We need the arm that carries the right-hand drive of a waiter robot and lets its wheel follow the floor. 200 a year, indoors. Measure x outward from the robot's middle, y rearward from the axle, z up from the floor.

- Pivot boss: 18 mm neck, at y −80, z 46, centred on x 107.
- Bearing housing: 40 mm spigot on the axle at z 75, four M4 screws on a 55 mm circle; it seats on the outer side, at x 110.
- Gearmotor: 80 mm square, face at x 104, centre at z 90, four M5 screws on a 94 mm circle.
- Coil spring: 25 mm outside, upright at x 133, y 63, its lower end at z 84. An 8 mm guide rod runs through it.

The arm swings 3.5 degrees each way. A bump can put 245 N on the wheel, at x 170, with the arm against a stop at the spring. Inboard of x 145, the chassis covers everything ahead of y −48, from z 70 up. The pivot's bracket lies against its underside, 4 mm thick, from y −104 to −56. The tyre's inner face is at x 150.

Motor and housing sit on opposite faces 6 mm apart, so one laser-cut plate of 6 mm S235 serves both. The housing's four M4 threads go straight into it.

The spring stands outboard of the plate, so I bend a 30 mm wide tab outward as its seat. Its inside radius is 6 mm, and a 6 mm relief beside it keeps the bend from tearing the web. The flat reaches x 148, past the spring's edge at 145.5 and 2 mm short of the tyre.

Over the swing the seat moves about 2.5 mm fore and aft against the rod. The slot is therefore 16 mm long and 12 mm wide, which leaves 4 mm at each end with the arm level.

The wheel is 63 mm outboard of the plate. At 245 N, less the stop's share, this twists the neck behind the pivot with 12 N m. The neck is about 30 mm deep: 12,000/(0.291 × 30 × 6²) = 38 MPa. Its top edge stays at z 62, 8 mm under the chassis and 4 mm under the pivot's bracket, of which the swing takes 1.5 mm.

CAD program (CadQuery, mm):

```python
"""Right swing arm: the left one, mirrored, so that outward is -x here."""

import math
import cadquery as cq

CLEAR = {3: 3.4, 4: 4.5, 5: 5.5, 6: 6.6, 8: 9}  # clearance holes, ISO 273 medium
CHASSIS_Z = 70
WHEEL_D = 150
AXLE_Z = WHEEL_D / 2
PIVOT_Y, PIVOT_Z = -80, 46  # a tyre is pressed down by 0.58 of its thrust; when it brakes, as much load goes back to the castors
SWING_T = 6
SWING_EYE = 16
BOSS_NECK = 18
MOTOR_X = 104
MOTOR_W = 80
MOTOR_RISE = 15
MOTOR_PCD = 94
SWING_X = MOTOR_X + SWING_T  # the swing arm's outer face
SEAT_Z, SEAT_W, SEAT_X, SPRING_X, SPRING_Y, SEAT_SLOT = 84, 30, 148, 133, 63, (12, 16)
HOUSING_SPIGOT = 40
HOUSING_PCD = 55


def polar(radius, count, start=0):
    return [(radius * math.cos(a), radius * math.sin(a)) for a in (math.radians(start + 360 * k / count) for k in range(count))]


MOTOR_HOLES = [(MOTOR_RISE + up, across) for up, across in polar(MOTOR_PCD / 2, 4, 45)]
HOUSING_HOLES = polar(HOUSING_PCD / 2, 4, 45)


def make_left_swing_arm():
    side, low, top = MOTOR_W / 2 + 2, AXLE_Z + MOTOR_RISE - MOTOR_W / 2 - 9, AXLE_Z + MOTOR_RISE + MOTOR_W / 2 + 4
    near, far, bend = SPRING_Y - SEAT_W / 2, SPRING_Y + SEAT_W / 2, SEAT_Z - 2 * SWING_T

    def at_seat(edge):
        c = edge.Center()
        return c.y > side - 1 and bend - SWING_T - 1 < c.z < bend + 1

    web = (
        cq.Workplane("YZ", origin=(MOTOR_X, 0, 0))
        .polyline([
            (PIVOT_Y - SWING_EYE, PIVOT_Z - SWING_EYE), (PIVOT_Y + SWING_EYE, PIVOT_Z - SWING_EYE), (0, low), (far, low + 8),
            (far, bend), (near, bend), (near, bend - SWING_T), (side, bend - SWING_T),
            (side, top), (-side, top), (-side, CHASSIS_Z - 8), (PIVOT_Y - SWING_EYE, PIVOT_Z + SWING_EYE),
        ])
        .close()
        .extrude(SWING_T)
        .edges("|X").filter(lambda e: not at_seat(e)).fillet(8)  # all but the seat's tab and its relief
    )
    bores = (
        cq.Workplane("YZ", origin=(MOTOR_X, 0, 0))
        .pushPoints([(PIVOT_Y, PIVOT_Z)]).circle((BOSS_NECK + 0.2) / 2).extrude(SWING_T)
        .pushPoints([(0, AXLE_Z)]).circle((HOUSING_SPIGOT + 0.2) / 2).extrude(SWING_T)
        .pushPoints([(y, AXLE_Z + z) for z, y in MOTOR_HOLES]).circle(CLEAR[5] / 2).extrude(SWING_T)
        .pushPoints([(y, AXLE_Z + z) for z, y in HOUSING_HOLES]).circle(4 / 2).extrude(SWING_T)
    )
    # the spring's seat
    seat = (
        cq.Workplane("XZ", origin=(0, near, 0))
        .moveTo(SWING_X, bend - 4)
        .lineTo(SWING_X, bend)
        .tangentArcPoint((SWING_X + SWING_T, SEAT_Z - SWING_T), relative=False)
        .lineTo(SEAT_X, SEAT_Z - SWING_T)
        .lineTo(SEAT_X, SEAT_Z)
        .lineTo(SWING_X + SWING_T, SEAT_Z)
        .tangentArcPoint((MOTOR_X, bend), relative=False)
        .lineTo(MOTOR_X, bend - 4)
        .close()
        .extrude(-SEAT_W)
    )
    slot = (
        cq.Workplane("XY", origin=(SPRING_X, SPRING_Y, SEAT_Z))
        .slot2D(SEAT_SLOT[1], SEAT_SLOT[0], 90)
        .extrude(-SWING_T)
    )
    return web.cut(bores).union(seat).cut(slot)


result = make_left_swing_arm().mirror("YZ")
```
